A robot arm stands on a welded stand of four upright tubes. This part ties the tubes together at the bottom and fixes the stand to a concrete floor.

- Tubes: 70 mm square, 6 mm wall, welded on top. Their centres lie 90 mm from the middle, one on each half of two crossed axes, with their sides parallel to those axes.
- Floor: M16 anchors, tightened from above with a socket beside the tubes. Their layout is free.
- Room: 500 × 500 mm of floor.
- Load: a tilting moment of 3.3 kN m in any direction, reversing with each move.
- The tubes are closed at the top, and liquid must be able to leave them at the bottom.
- People handle and walk past it, indoors.
- 2,000 a year.

The plate has to turn a 3.3 kN m tilt into anchor pull. I make it 420 mm square and put eight 19 mm holes at ±165 mm, one at each corner and one beside each tube. Tipping about the far edge, a row of three anchors pulls 3300 / 0.375 = 8.8 kN, under 3 kN each. The hole beside a tube is 40 mm from its face, which leaves room for a socket.

S235 welds well and is cut by laser with all its holes in one pass. At 25 mm thick, the row's pull at 75 mm from the tube's centre gives 660 N m over the full width. The floor's push at the far edge, 120 mm from the centre of the tube there, gives more: 1060 N m, or about 24 MPa on average and a few times that beside the tube. Half the thickness would bend eight times as far, and the tool would feel it.

A 25 mm hole under each tube drains it. With the plate bolted down flat, the concrete would shut all four, so a groove 10 mm wide and 3 mm deep is milled in the underside from each of these holes to the plate's edge. It runs at right angles to the axis on which the tube stands, so that it passes between the anchors. It leaves 22 mm of steel along half of the line on which the floor's push bends the plate most, and the average there rises from 24 to about 31 MPa. The corners have a 20 mm radius and the outer edges are broken by 0.3 mm for hands and shins.

CAD program (build123d, mm):

```python
"""Floor plate."""

import math
from collections import namedtuple
from build123d import *

DRAFT = 2
EDGE = 0.5
BREAK = 0.3  # the outer edges, which a hand meets, are broken by this much; the holes' edges are drawn sharp
PLANES = dict(X=Plane.YZ, Y=Plane.ZX, Z=Plane.XY)
LEG_AT = 90
FLOOR_PLATE = 420
FLOOR_T = 25
ANCHORS = 330


def axis_of(way):
    return PLANES[way[1]].z_dir * (1 if way[0] == "+" else -1)


def facing(way, at=(0, 0, 0), turn=0):
    """A place at a point, with its Z along way, turned about that Z."""
    return Plane(at, x_dir=PLANES[way[1]].x_dir, z_dir=axis_of(way)).location * Rot(0, 0, turn)


def circle(axis, centre, pcd, angles, first=0):
    """Points on a bolt circle; angles: a count, or a list."""
    angles = [360 * k / angles for k in range(angles)] if isinstance(angles, int) else angles
    return [tuple((facing("+" + axis, centre, first + a) * Pos(pcd / 2, 0)).position) for a in angles]


def hole_depth(cut):
    """How deep the drill's full diameter goes."""
    return cut.depth + {"tap": 2 * (cut.more or 0), "ream": cut.more, "drill": 0}[cut.kind]


def drill_size(cut):
    return round(20 * (cut.d - {"tap": cut.more, "ream": 0.2, "drill": 0}[cut.kind])) / 20


def cutters(cuts):
    """The solids that the features take away."""
    for cut in cuts:
        r, h = cut.d / 2, cut.depth
        if cut.kind in ("face", "slot"):
            start = sum(cut.at[0])
            yield [slab(cut.more, cut.way[1], start, start + h * sum(axis_of(cut.way)), draft=0)]
            continue
        if cut.kind in ("tap", "ream", "drill"):
            core, deep = drill_size(cut) / 2, hole_depth(cut)
            profile = [*dict.fromkeys([(0, 0.2), (r, 0.2), (r, -h), (core, -h), (core, -deep), (0, -deep - core * math.tan(math.radians(20)))])]
        elif cut.kind == "seat":
            profile = [(0, 0), (r, 0), (r, h - EDGE), (r + EDGE, h), (0, h)]
        else:
            profile = [((cut.more or 0) / 2, 0), (r, 0), (r, h), ((cut.more or 0) / 2, h)]
        tool = spun(profile)
        yield [facing(cut.way, p) * tool for p in cut.at]


def machine(cuts):
    """Takes the features from the piece that is being built."""
    for tools in cutters(cuts):
        add(tools, mode=Mode.SUBTRACT, clean=False)


def tangents(rounds, grow=0):
    """For circles (a, b, radius; negative for a hollow), counter-clockwise: start, middle and end of the arc that a taut line leaves on each."""
    rounds = [(a, b, r + grow) for a, b, r in rounds]
    normals = [math.atan2(q[1] - p[1], q[0] - p[0]) - math.acos((p[2] - q[2]) / math.dist(p[:2], q[:2])) for p, q in zip(rounds, rounds[1:] + rounds[:1])]
    arcs = []
    for k, (a, b, r) in enumerate(rounds):
        swept = (normals[k] - normals[k - 1]) % math.tau - (math.tau if r < 0 else 0)
        arcs.append([(a + r * math.cos(t), b + r * math.sin(t)) for t in (normals[k - 1] + f * swept for f in (0, 0.5, 1))])
    return arcs


def outline(rounds, axis="Z", at=0, grow=0):
    """That line as a wire across the axis. a and b are the other two of x, y and z, in this order."""
    k = "XYZ".index(axis)
    arcs = [[(*p[:k], at, *p[k:]) for p in arc] for arc in tangents(rounds, grow)]
    return Wire([e for arc, after in zip(arcs, arcs[1:] + arcs[:1]) for e in (Edge.make_three_point_arc(*arc), Edge.make_line(arc[2], after[0]))])


def oblong(a0, a1, b0, b1, r):
    return [(a1 - r, b0 + r, r), (a1 - r, b1 - r, r), (a0 + r, b1 - r, r), (a0 + r, b0 + r, r)]


def slab(rounds, axis, start, end, draft=DRAFT, edge=0, grow=0):
    """An outline drawn along the axis with draft; edge rounds its far rim."""
    solid = Solid.make_loft([outline(rounds, axis, start, grow), outline(rounds, axis, end, grow - abs(end - start) * math.tan(math.radians(draft)))], ruled=True)
    return solid.fillet(edge, solid.faces().sort_by(Axis((0, 0, 0), PLANES[axis].z_dir))[-1 if end > start else 0].edges()) if edge else solid


def half_section(profile):
    """A sketch of points (radius, height, and a corner radius if it has one)."""
    with BuildSketch(Plane.XZ) as half:
        with BuildLine():
            Polyline(*[p[:2] for p in profile], close=True)
        make_face()
        for r, h, corner in (p for p in profile if len(p) == 3):
            fillet(half.vertices().sort_by_distance((r, h, 0))[0], corner)
    return half.sketch


def spun(profile, way="+Z", at=(0, 0, 0)):
    return facing(way, at) * Solid.revolve(half_section(profile).face(), 360, Axis.Z)


Flat = namedtuple("Flat", "rounds thickness holes windows cuts", defaults=[(), (), ()])  # holes: (x, y, diameter); windows: outlines
LEG_SPOTS = circle("Z", (0, 0, 0), 2 * LEG_AT, 4)
LEG_DRAIN = 25
GROOVE_W, GROOVE_T = 10, 3  # in the underside, from each drain hole to the plate's edge, since the concrete shuts the holes
FLOOR = Flat(oblong(*[s * FLOOR_PLATE / 2 for s in (-1, 1, -1, 1)], 20), FLOOR_T, [(x * ANCHORS / 2, y * ANCHORS / 2, 19) for x in (-1, 0, 1) for y in (-1, 0, 1) if x or y] + [(x, y, LEG_DRAIN) for x, y, z in LEG_SPOTS])
flat = FLOOR
edge = BREAK

with BuildPart() as piece:
    with BuildSketch():
        add(Face(outline(flat.rounds), [outline(w) for w in flat.windows]))
        for x, y, d in flat.holes:
            with Locations((x, y)):
                Circle(d / 2, mode=Mode.SUBTRACT)
    extrude(amount=flat.thickness, dir=(0, 0, 1))
    if edge:
        chamfer([e for side in piece.faces().filter_by(Axis.Z) for e in side.outer_wire().edges()], edge)
    machine(flat.cuts)
    with PolarLocations(LEG_AT, 4):  # each groove runs square to its leg's axis, between the anchors
        Box(GROOVE_W, FLOOR_PLATE / 2 + 1, GROOVE_T, align=(Align.CENTER, Align.MIN, Align.MIN), mode=Mode.SUBTRACT)

result = piece.part
```
